We need a cover for the battery hatch on top of a survey drone, 300 a year. The body's crown is a sphere of 201 mm radius, and the cover continues it. It closes on a level sponge gasket, 307 mm in outer diameter and open for 34 mm at the hinge; rain that enters there is held back by a 2.5 mm lip round the hatch and drains out again. Take the cover's rim as datum. Battery corners reach 18.4 mm above it, 130 mm from the middle. At the front a hinge knuckle, 30 mm long and 3.6 thick, lies across the rim with its pin 1 mm inside the outer edge; it stands up to 2.6 mm above the rim. Its inner plate is held by two 2 mm rivets, 18 mm apart and about 16 mm up the slope. At the rear a latch hook, 15 mm wide with two 2.5 mm rivets 8.5 mm apart, sits about 10 mm up the slope and pulls with up to 90 N; a plate of 17 x 18 mm, bonded inside the cover, backs its rivets. A satellite receiver underneath must see the sky. Expect sun and rain.

The receiver rules out metal and carbon overhead. ASA lets the signal through and stands sunlight, and a plain dome is easily vacuum-formed. Drawn into a hollow tool, it gets its true radius on the outside, where it has to match the body.

The dome rises 71 mm. With a 0.9 mm wall its inside passes about 3 mm from the battery corners. Its area is 2π x 201 x 71 = 90,000 mm², so it weighs about 86 g before paint. So thin a dome flexes under a hand when open; I accept that for the mass.

The rim is plain and level, so it presses a narrow line into the gasket. A notch 34 mm long with 2 mm corners lets the hinge knuckle lie in the seam. Two 2.1 mm holes take the hinge's rivets and two of 2.6 mm the hook's, all drilled in a jig after trimming.

The part in build123d (millimetres):

```python
"""The lid, as it lies on the body: Z points up, the rim is at Z = 51.5 and the hinge is toward -Y."""

import math
from build123d import *

FRONT, REAR = 270, 90  # hinge side and latch side
GLUE = 0.1  # bond line of epoxy, on etched and primed faces
CROWN_TOP = 122.5
CROWN_R = 201  # one sphere runs over the lid and the body's rim
WAIST_D = 365
WAIST_R = 35
BELLY = -51
BELLY_FLAT_D = 228
LEDGE = 50.5
CROWN_CENTRE = CROWN_TOP - CROWN_R
LID_WALL = 0.9
LID_GAP = 1  # the gasket fills it
LID_RIM = LEDGE + LID_GAP
LID_D = 2 * math.sqrt(CROWN_R**2 - (LID_RIM - CROWN_CENTRE) ** 2)
KNUCKLE_D = 3.6
HINGE_SET_IN = 1  # the pin behind the lid's edge
HINGE_NOTCH_L, HINGE_NOTCH_W, HINGE_NOTCH_R = 34, 6, 2
HINGE_RIVET, HINGE_RIVET_UP, HINGE_RIVET_PITCH = 2, 17, 18  # through lid and backing, set further up the slope to clear the leaf
HINGE_BACKING_T = 1.5
LATCH_T = 0.8
LATCH_DROP = 8  # the lever's pivot below the seam
LATCH_HOLES = (-6.5, -17)  # from the lever's pivot
LATCH_RIVET = 2.5
BAIL_D, BAIL_Z, BAIL_BACK, BAIL_REACH = 1.8, 3.6, 4, 15  # shut, the bail pulls along a line under the lever's pivot, past dead centre
KEEPER_HOLE_X = 6
KEEPER_HOLE_PITCH = 8.5
HOOK_Z = 5
KEEPER_BACKING_T = 1.8
RIVET_PLAY = 0.1


def crown(side, angle):
    """A place on the crown's sphere, at an angle from its top: Z points out, X up the slope."""
    return Pos(0, 0, CROWN_CENTRE) * Rot(0, 0, side + 180) * Rot(0, -angle, 0) * Pos(0, 0, CROWN_R)


def slope(across, height=0):
    """The angle at the crown's centre of a point that lies beside and above a place on the crown."""
    return math.degrees(math.atan2(across, CROWN_R + height))


SEAM = math.degrees(math.acos((LEDGE + LID_GAP / 2 - CROWN_CENTRE) / CROWN_R))
HINGE_PIN = Vector(0, HINGE_SET_IN - LID_D / 2, LEDGE + KNUCKLE_D / 2)
HINGE_BACKING_SEAT = crown(FRONT, SEAM - slope(HINGE_RIVET_UP))
HINGE_RIVETS = [HINGE_BACKING_SEAT * Pos(0, 0, -CROWN_R) * Rot(y * slope(HINGE_RIVET_PITCH / 2), 0, 0) * Pos(0, 0, CROWN_R) for y in (-1, 1)]
HINGE_GRIP = round(LID_WALL + GLUE + HINGE_BACKING_T, 1)
LATCH_MIDDLE = -sum(LATCH_HOLES) / 2
LATCH_ANGLE = SEAM + slope(LATCH_DROP + LATCH_MIDDLE)
BAIL_L = BAIL_BACK + BAIL_REACH - BAIL_D / 2
BAIL_PIVOT_R = math.hypot(LATCH_MIDDLE - BAIL_BACK, CROWN_R + BAIL_Z)
BAIL_END_R = math.hypot(KEEPER_HOLE_X - BAIL_D / 2, CROWN_R + HOOK_Z)
BAIL_SPAN = math.degrees(math.acos((BAIL_PIVOT_R**2 + BAIL_END_R**2 - BAIL_L**2) / (2 * BAIL_PIVOT_R * BAIL_END_R)))
KEEPER_ANGLE = LATCH_ANGLE - slope(LATCH_MIDDLE - BAIL_BACK, BAIL_Z) - BAIL_SPAN - slope(KEEPER_HOLE_X - BAIL_D / 2, HOOK_Z)
KEEPER_SEAT = crown(REAR, KEEPER_ANGLE)
KEEPER_RIVETS = [KEEPER_SEAT * Pos(0, y * KEEPER_HOLE_PITCH / 2, LATCH_T) for y in (-1, 1)]
KEEPER_GRIP = round(LATCH_T + LID_WALL + KEEPER_BACKING_T, 1)


def lens(inset):
    """The round body with its crown, inset from the outer skin."""
    waist_x = WAIST_D / 2 - WAIST_R
    waist = Vector(waist_x, CROWN_CENTRE + math.sqrt((CROWN_R - WAIST_R) ** 2 - waist_x**2))
    rise = waist.Y - BELLY
    bilge_r = ((waist_x - BELLY_FLAT_D / 2) ** 2 + rise**2 - WAIST_R**2) / (2 * (rise - WAIST_R))
    below = waist + (waist - Vector(BELLY_FLAT_D / 2, BELLY + bilge_r)).normalized() * (WAIST_R - inset)
    above = waist + (waist - Vector(0, CROWN_CENTRE)).normalized() * (WAIST_R - inset)
    with BuildPart() as solid:
        with BuildSketch(Plane.XZ):
            with BuildLine():
                flat = Polyline((0, CROWN_TOP - inset), (0, BELLY + inset), (BELLY_FLAT_D / 2, BELLY + inset))
                RadiusArc(flat @ 1, below, inset - bilge_r)
                RadiusArc(below, above, inset - WAIST_R)
                RadiusArc(above, flat @ 0, inset - CROWN_R)
            make_face()
        revolve(axis=Axis.Z)
    return solid.part


def hinge_notch():
    with BuildSketch() as notch:
        with Locations((0, HINGE_PIN.Y)):
            RectangleRounded(HINGE_NOTCH_L, HINGE_NOTCH_W, HINGE_NOTCH_R)
    return notch.sketch


with BuildPart() as lid:
    add(lens(0))
    add(lens(LID_WALL), mode=Mode.SUBTRACT)
    split(bisect_by=Plane.XY.offset(LID_RIM))
    with BuildSketch(Plane.XY.offset(LID_RIM)):
        add(hinge_notch())
    extrude(amount=HINGE_NOTCH_W, mode=Mode.SUBTRACT)
    with Locations(*HINGE_RIVETS):
        Hole((HINGE_RIVET + RIVET_PLAY) / 2, HINGE_GRIP)
    with Locations(*KEEPER_RIVETS):
        Hole((LATCH_RIVET + RIVET_PLAY) / 2, KEEPER_GRIP)

result = lid.part
```
